Two of these brackets stand astride the foot of each outer arm of a scissor lift and hold its 25 mm pivot pin; 800 are needed a year. With the pin's axis as datum, they are carried by the front face of a 60 mm square cross tube, which lies 70 mm behind the axis with its centre 80 mm below it, while the arm's bearing stack between them is 59.5 mm wide and a 60 mm axle tube passes with its centre 70 mm ahead and 47 mm below. The pin takes up to 3 kN, upward or downward, as the arm swings between 11° and 58°, outdoors in mud and rain.

The bracket reaches 70 mm forward and 80 mm up from its support, with the load in its own plane, so a flat plate does the job: 8 mm S355, laser-cut, welded to the cross tube and coated afterwards.

- Its rear edge meets the flat of the tube's face, below the 4.5 mm corner radius, over 49.5 mm of height. If one lug took the whole 3 kN, the moment would be 3,000 × 70 = 210 N m on 8 × 49.5² / 6 = 3,270 mm³, or 64 MPa.
- The hole is 25.25 mm, so the pin slips through both lugs after welding.
- The plate extends 28 mm above and ahead of the axis, which leaves 15 mm of steel round the hole.
- The lower front edge slopes back to the tube. It drops a corner that carries nothing and stays 21 mm clear of the axle tube.

The part in CadQuery (millimetres):

```python
"""Pivot lug, from the side: x runs to the rear and y up from the ground, so the pin's axis is at (0, 195)."""

import cadquery as cq

PLATE = 8
MEMBER, MEMBER_YS, MEMBER_Z = (60, 60, 3), (100, 330, 880), 115
PIVOT_Z = 195
SHAFT_D = 25

face = MEMBER_YS[0] - MEMBER[0] / 2
shape = [
    (face, MEMBER_Z - 24),
    (face, PIVOT_Z - 20),
    (20, PIVOT_Z + 28),
    (-28, PIVOT_Z + 28),
    (-28, PIVOT_Z - 20),
    (face - 25, MEMBER_Z - 24),
]

result = cq.Workplane("XY").polyline(shape).close().extrude(PLATE)

for x, y, radius in [(20, PIVOT_Z + 28, 25), (-28, PIVOT_Z + 28, 27), (-28, PIVOT_Z - 20, 25)]:
    result = result.edges(cq.selectors.NearestToPointSelector((x, y, PLATE / 2))).fillet(radius)

result = result.faces(">Z").workplane(origin=(0, PIVOT_Z, 0)).hole(SHAFT_D + 0.25)
```
